Design the lower housing of a dosing implant; 200 a year. The datum is the underside, z = 0, on the dose wheel's axis A. Axis B is at x = 4.5 mm.

- Dose wheel on A: 7.6 mm across, bore 0.9, from z = 2.15 to 3.15. It needs a stop 0.05 below it.
- Driving wheel on B: 5.4 across, bore 0.9 with a 0.1 chamfer, from z = 0.6 to 2.0. It runs on the base. Its pin stands within the same 5.4 and reaches up to z = 2.95.
- Lid: ceiling at z = 3.15. Its skirt reaches down to 2.85, with inner radii of 4.15 about A and 3.10 about B, and outer radii of 4.4 and 3.35. It is bonded from outside. A stub on B, 1.1 across, reaches down to z = 2.05 and keeps the driving wheel on its axle.
- Four soft posts, 1.2 wide and 1.0 long, each with a round nose towards A centred at radius 3.3, at 90, 150, 210 and 270°. Their feet are bonded at z = 0.35 on 0.15 of adhesive.

Loads: 25 N from flat jaws across the housing, and 0.73 N down on the driving wheel, 1.54 from B. It lies in tissue, wet.

Two wheels must run true to each other on faces a few hundredths apart, so floor, wall, axles and thrust faces are one piece of acrylic, with those faces milled in one set-up.

Both axles are 0.86 mm, for 0.04 of play. The 0.73 N load tips the driving wheel on the edge of its boss, 0.65 from B, and so bends the driving axle with 0.73 × (1.54 − 0.65) = 0.65 N·mm, or 10 MPa. That wheel runs on a boss 1.3 across and 0.1 high, which keeps its rim off the floor. The dose wheel's pedestal ends at z = 2.10. At 2.9 across it stays 0.35 clear of the driving wheel.

The cavity radii of 3.9 and 2.85 leave 0.1 and 0.15 round the wheels. The 0.5 floor has blind sockets 0.3 deep, with 0.05 round each post for adhesive.

The wall is 0.5 thick and steps in to a 0.2 lip that carries the lid. A 0.1 chamfer on the lip leads the lid on and stops adhesive before it reaches the wheels. The outer waist keeps the cutter's 0.5 radius.

CAD program (build123d, mm):

```python
"""Base. Floor, wall, pedestal and axles. The chamfer on the lip leads the lid on, and stops adhesive short of the wheels."""

from build123d import *

CENTRES = 4.5
LARGE_OUT_R, LARGE_IN_R = 4.4, 3.9
SMALL_OUT_R, SMALL_IN_R = 3.35, 2.85
CUTTER_R = 0.5  # the sharp waist keeps the cutter's radius
CORNER_R = 0.2  # back corners of the posts; those of their sockets are wider by the line of adhesive
PLATE_T = 0.3  # edge of the base
SEAM_STEP = 0.05
FLOOR_Z = 0.5
LIP_W, SKIRT_H = 0.2, 0.3  # the lid seats dry on the wall's lip
BOND_GAP = 0.05  # line of adhesive round each register
LEAD_IN = 0.1  # chamfer on the lip
EDGE_BREAK = 0.1  # the outer edges lie against tissue
BORE_D = 0.9
RUNNING_PLAY = 0.04
AXLE_D = BORE_D - RUNNING_PLAY
AXLE_LEAD_IN = 0.2
END_PLAY = 0.05  # of each wheel, which is lapped to its height
PEDESTAL_D = 2.9
GENEVA_AXLE_H = 0.8
BOSS_D, BOSS_H = 1.3, 0.1  # thrust boss that keeps the driving disc off the floor
CAP_CLEAR = 0.15
STATIONS = 6
STEP = 360 / STATIONS
WHEEL_T = 0.8
COVER_T = 0.2  # cover on the dose wheel, and cap on the driving wheel
DISC_T = 1.2  # under its cap
POST_W, POST_L = 1.2, 1.0
POST_BACK = 3.7
POST_NOSE = POST_BACK - POST_L + POST_W / 2  # centre of the round nose
POST_ANGLES = [90 + k * STEP for k in range(4)]
SOCKET_DEPTH = 0.3  # blind socket in the floor that locates and clocks each post
DISC_Z = FLOOR_Z + BOSS_H
CAP_Z = DISC_Z + DISC_T
PIN_Z = CAP_Z + COVER_T
WHEEL_Z = PIN_Z + CAP_CLEAR  # underside of the dose wheel, which the soft posts press up against the lid
PEDESTAL_Z = WHEEL_Z - END_PLAY
COVER_Z = WHEEL_Z + WHEEL_T
CEILING_Z = COVER_Z + COVER_T
LEDGE_Z = CEILING_Z - SKIRT_H - BOND_GAP
UP = (Align.CENTER, Align.CENTER, Align.MIN)


def lobes(large_r, small_r):
    """Figure of eight about the two axes."""
    with BuildSketch() as eight:
        Circle(large_r)
        with Locations((CENTRES, 0)):
            Circle(small_r)
    return eight.sketch


def rounded_lobes(large_r, small_r, waist_r=CUTTER_R):
    with BuildSketch() as outline:
        add(lobes(large_r, small_r))
        fillet([v for v in outline.vertices() if abs(v.Y) > waist_r], waist_r)
    return outline.sketch


def housing_outline(inset=0.0):
    return rounded_lobes(LARGE_OUT_R - inset, SMALL_OUT_R - inset)


def lip_outline(gap=0.0):
    """Outside of the wall's lip, or with a gap the inside of the lid's skirt."""
    return rounded_lobes(LARGE_IN_R + LIP_W + gap, SMALL_IN_R + LIP_W + gap, CUTTER_R - gap)


def post_outline(gap=0.0):
    """A post in plan, with its nose about the origin and toward -x; with a gap, its socket."""
    half, back = POST_W / 2 + gap, POST_BACK - POST_NOSE + gap
    with BuildSketch() as outline:
        with BuildLine():
            ThreePointArc((0, half), (-half, 0), (0, -half))
            Polyline((0, -half), (back, -half), (back, half), (0, half))
        make_face()
        fillet(outline.vertices().group_by(Axis.X)[-1], CORNER_R + gap)
    return outline.sketch


with BuildPart() as base:
    extrude(housing_outline(SEAM_STEP), PLATE_T, dir=(0, 0, 1))
    chamfer(base.edges().group_by(Axis.Z)[0], EDGE_BREAK)
    with BuildSketch(Plane.XY.offset(PLATE_T)):
        add(housing_outline())
    extrude(amount=LEDGE_Z - PLATE_T)
    with BuildSketch(Plane.XY.offset(LEDGE_Z)):
        add(lip_outline())
    extrude(amount=CEILING_Z - LEDGE_Z)
    chamfer(base.edges().group_by(Axis.Z)[-1], LEAD_IN)
    with BuildSketch(Plane.XY.offset(FLOOR_Z)):
        add(lobes(LARGE_IN_R, SMALL_IN_R))
    extrude(amount=CEILING_Z - FLOOR_Z, mode=Mode.SUBTRACT)
    with BuildSketch(Plane.XY.offset(FLOOR_Z)):
        with Locations([Rot(0, 0, angle) * Location((POST_NOSE, 0)) for angle in POST_ANGLES]):
            add(post_outline(BOND_GAP))
    extrude(amount=-SOCKET_DEPTH, mode=Mode.SUBTRACT)
    for x, thrust_d, thrust_z, tip_z in ((0, PEDESTAL_D, PEDESTAL_Z, PEDESTAL_Z + GENEVA_AXLE_H), (CENTRES, BOSS_D, DISC_Z, PIN_Z)):
        with Locations((x, 0, FLOOR_Z)):
            Cylinder(thrust_d / 2, thrust_z - FLOOR_Z, align=UP)
        with Locations((x, 0, thrust_z)):
            Cylinder(AXLE_D / 2, tip_z - thrust_z, align=UP)
        chamfer(base.edges(Select.LAST).sort_by(Axis.Z)[-1], AXLE_LEAD_IN)

result = base.part
```
